Under each motor pod of a spraying drone hangs a stalk with a spinning disc, which folds up toward the body. This bracket carries its pivot. From the pivot, the pod's flat underside is 19 mm up, with two holes for M4 screws 9 mm toward the body and 3 mm away from it.

The stalk's eye is 24 mm wide, with a 1.6 mm friction washer on each side, and turns on an M6 bolt. It reaches 14 mm above the pivot, and has a heel that needs a stop 16.5 mm above the pivot when the stalk hangs. Friction should hold the stalk with 2 N m. Liquid drips here all day. 2,400 a year.

The bracket is two cheeks and a bridge, which one strip bent to a U gives directly. I cut it by laser from 5052-H32, which bends well and resists the spray, and anodise it.

The bridge is 2.5 mm thick, so its lower face lies 16.5 mm above the pivot and is itself the heel's stop. The gap between the cheeks is 27.2 mm, exactly the eye and its two washers. So the bolt presses on the washers at once and isn't spent on bending the cheeks. Under the bridge there are 2.5 mm above the eye, enough for M4 button heads, which are 2.2 mm high.

The cheeks are 32 mm long and end 12 mm below the pivot, with rounded corners. The holding torque of 2 N m becomes 167 N over the 12 mm between the two screws, which is little for M4. The inside bend radius equals the thickness.

The part in OpenSCAD (millimetres):

```openscad
// Stalk fork.

$fn = 96;

GUARD_FLOOR = -48;
STALK_AT = [-6, -67];
FORK_T = 2.5;
FORK_L = 32;
FORK_GAP = 27.2;
FORK_R = 2.5;
FORK_SCREWS = [-9, 3];
CLEAR_4 = 4.5;
CLEAR_6 = 6.6;

top = GUARD_FLOOR - STALK_AT[1];
inner = FORK_GAP / 2;
outer = FORK_GAP / 2 + FORK_T;
bottom = -12;
cheek_r = 11;
eps = 0.1;

// An upright outline with its two top corners rounded.
module arch(half, low, high, r) {
    hull() {
        for (side = [-1, 1])
            translate([side * (half - r), high - r])
                circle(r);
        translate([-half, low])
            square([2 * half, high - r - low]);
    }
}

// A cheek's side view, from the pivot.
module fork_blank() {
    hull() {
        for (side = [-1, 1])
            translate([side * (FORK_L / 2 - cheek_r), bottom + cheek_r])
                circle(cheek_r);
        translate([-FORK_L / 2, bottom + cheek_r])
            square([FORK_L, top + 1 - bottom - cheek_r]);
    }
}

module fork() {
    difference() {
        intersection() {
            rotate([90, 0, 90])
                linear_extrude(FORK_L + 2, center = true)
                    difference() {
                        arch(outer, bottom - 1, top, FORK_R + FORK_T);
                        arch(inner, bottom - 2, top - FORK_T, FORK_R);
                    }
            rotate([90, 0, 0])
                linear_extrude(2 * (outer + 1), center = true)
                    fork_blank();
        }
        rotate([90, 0, 0])
            cylinder(d = CLEAR_6, h = 2 * (outer + 1), center = true);
        for (x = FORK_SCREWS)
            translate([x, 0, top - FORK_T - eps])
                cylinder(d = CLEAR_4, h = FORK_T + 2 * eps);
    }
}

fork();
```
